A short shaft turns one end of a scrubbing roller at 800 rpm, in water and detergent. Positions run outward from the inboard face of the inboard bearing.

- Two 6001 bearings (12 × 28 × 8) at 0 to 8 and 26 to 34, with a spacer between their inner rings. Only the inner rings may be touched; their lands are 17 mm across.
- Belt pulley: bore 12, from 34 to 57, with a 4 mm keyway.
- Roller core: slides on from inboard. It has a 22.2 mm bore that ends at −23.5, and a cross slot 6.2 wide and 34 long from −6 to −22.
- Torque: 2.85 N m rated, 5.7 N m peak. Allow 400 N of belt pull at 47.5.
- The shaft goes in from the inboard side.
- 2,000 a year.

All its seats are round and share one axis, so it is turned from bar. 303 stainless cuts freely and stands the detergent.

The inboard end is a 22 mm head that fills the core's bore. A reamed 6 mm cross hole at −12 takes a pin, which drives the core through its slot and lets it slide off for a change of brush. A 16 mm step bears on the inner ring alone.

The rest is 12 mm in diameter and ends at 56.5, half a millimetre short of the pulley. An M5 screw and washer in the tapped end therefore clamp pulley, rings and spacer against the step in one stack.

The keyway is 14 long and 2.5 deep. At 5.7 N m its flank carries 950 N over 25 mm², or 38 MPa. Belt pull bends the shaft by 7 N m at the outer bearing, about 41 MPa.

The part in build123d (millimetres):

```python
"""Drive stub. Its axis is z, which points outboard; the brief's datum, the inboard face of the inboard bearing, lies at z = -30."""

import math
from build123d import *

X, Y, Z = Vector(1, 0, 0), Vector(0, 1, 0), Vector(0, 0, 1)


def tan(degrees):
    return math.tan(math.radians(degrees))


def seat(point, normal=Z, along=None):
    """A place with its z along normal, and its x as near to along as can be."""
    normal = Vector(normal).normalized()
    along = Vector(along) if along is not None else Y if abs(normal.X) > 0.7 else X
    return Plane(Vector(point), along - normal * along.dot(normal), normal).location


def way(place, direction=Z):
    return (place * Pos(direction)).position - place.position


def spot(place, x=0, y=0, z=0):
    return (place * Pos(x, y, z)).position


def outline(corners):
    """A flat face through corners (u, v) or (u, v, radius)."""
    points = [Vector(*c[:2]) for c in corners]
    if sum(a.cross(b).Z for a, b in zip(points, points[1:] + points[:1])) < 0:
        points = points[::-1]
    face = Face(Wire.make_polygon(points))
    for u, v, radius in (c for c in corners if len(c) > 2):
        face = face.fillet_2d(radius, [face.vertices().sort_by_distance((u, v, 0))[0]])
    return face


def peg(place, d, z0, z1, draft=0):
    """A cylinder on a place's axis from z0 to z1, d across at z0, which widens by draft degrees."""
    start = Plane(spot(place, z=z0), way(place, X), way(place) * (z1 - z0))
    length = abs(z1 - z0)
    return Solid.make_cone(d / 2, d / 2 + length * tan(draft), length, start) if draft else Solid.make_cylinder(d / 2, length, start)


def drill(places, d, depth=12, above=1):
    """Holes in the piece being built, from each screw's seat inward."""
    add([peg(place, d, above, -depth) for place in places], mode=Mode.SUBTRACT)


def turned(profile, arc=360):
    """The solid of a profile (radius, z) revolved about z, from +x on."""
    return Solid.revolve(Plane.XZ * outline(profile), arc, Axis.Z)


PULLEY_KEY_AT, PULLEY_KEY = 15, (4, 14, 2.5)


def key_seat(shaft_d, z, key):
    return seat((shaft_d / 2 - key[2], 0, z), X, Z)


def parallel_key(key):
    with BuildPart(mode=Mode.PRIVATE) as part:
        with BuildSketch():
            SlotOverall(key[1], key[0])
        extrude(amount=key[0])
    return part.part


def tapped_end(place, d, depth):
    """A blind tapped hole with its deeper core hole."""
    drill([place], d, depth)
    drill([place], {5: 4.2, 6: 5, 8: 6.8}[d], depth + 4)


STUB_D = 12
STUB_HEAD = 22
STUB_END = -52
DRIVE_PIN_D = 6
PIN_AT = -42


def stub(head_end, tip):
    add(turned([(0, head_end), (10, head_end), (STUB_HEAD / 2, head_end + 1.5), (STUB_HEAD / 2, -31), (8, -31), (8, -30), (STUB_D / 2, -30), (STUB_D / 2, tip - 0.8), (5.6, tip), (0, tip)]))
    drill([seat((0, 0, PIN_AT), X)], DRIVE_PIN_D, 12, 12)
    tapped_end(Pos(0, 0, tip), 5, 11)


with BuildPart() as shaft:
    stub(STUB_END, 26.5)
    add(key_seat(STUB_D, PULLEY_KEY_AT, PULLEY_KEY) * parallel_key(PULLEY_KEY), mode=Mode.SUBTRACT)

result = shaft.part
```
